Two AA cells stand side by side in the grip of a toy pistol, and each needs a contact at its upper end that carries 0.3 A to a soldered 28 AWG wire: 200,000 contacts a year. One contact meets a cell's 5.1 mm plus pole and the other has a 5 mm coil spring soldered to it, and either is pressed with about 4.3 N. Seen from the cell's axis, the moulded seat guides the contact's edges at 5.0 mm to either side, behind lips that leave 0.29 mm at their top and 0.23 mm by the stop, and that slope away by 0.8 mm as they reach 0.7 mm over them, has a stop 7.2 mm down, and is open upward until the other half of the grip closes it 11.9 mm from the axis.

A flat plate is enough, because the spring at one end of each cell supplies the pressure. Brass strip 0.3 mm thick conducts well and solders easily. One stamping tool pierces and blanks it with no bend, and nickel plating keeps the surface from tarnishing.

The plate is 9.7 mm wide, which leaves 0.15 mm to either guide. At 10 mm it would have no play between them, and by the stop its edges would be 0.07 mm too thick for the gap under the lips. On the narrower plate the sloping lips leave the edges 0.40 mm there, and still reach 0.55 mm over them. The plate is 14.4 mm high, so with its foot on the stop it reaches as far above the cell's axis as below, and pole or spring lands in the middle.

A tag 3.2 mm wide runs on for another 4.2 mm. It holds the solder joint beyond the cell's edge and ends 11.4 mm from the axis, inside the closed grip. Its 1 mm eye takes the stripped wire. All corners have a 0.5 mm radius, so they don't dig into the plastic as the plate slides in.

The model, in FreeCAD:

```python
"""Grip contact, drawn upside down: its tag runs toward -Y from the plate's upper edge at y = 0, and the cell's axis passes through (0, 7.2)."""

import FreeCAD as App
import Part
from FreeCAD import Vector

CELL_PITCH = 14.8
CONTACT_T, CONTACT_W, CONTACT_H, CONTACT_R = 0.3, 9.7, 14.4, 0.5  # the seat's guides stand 10 apart
GRIP_CONTACT = dict(cells=1, tag=(0, 3.2, 4.2), hole=((0, -2.6), 1))


contact_width = lambda cells: CONTACT_W + (cells - 1) * CELL_PITCH


def contact_outline(kind):
    half = contact_width(kind["cells"]) / 2
    outline = [(half, 0), (half, CONTACT_H), (-half, CONTACT_H), (-half, 0)]
    if kind["tag"]:
        x, width, length = kind["tag"]
        outline += [(x - width / 2, 0), (x - width / 2, -length), (x + width / 2, -length), (x + width / 2, 0)]
    return outline


kind = GRIP_CONTACT

at, d = kind["hole"]
points = [Vector(x, y, 0) for x, y in contact_outline(kind)]
outline = Part.Face(Part.makePolygon(points + points[:1]))
plate = outline.extrude(Vector(0, 0, CONTACT_T))
corners = [e for e in plate.Edges if e.BoundBox.ZLength > CONTACT_T / 2]
plate = plate.makeFillet(CONTACT_R, corners)
plate = plate.cut(Part.makeCylinder(d / 2, CONTACT_T + 2, Vector(at[0], at[1], -1)))

result = plate
Part.show(result)
```
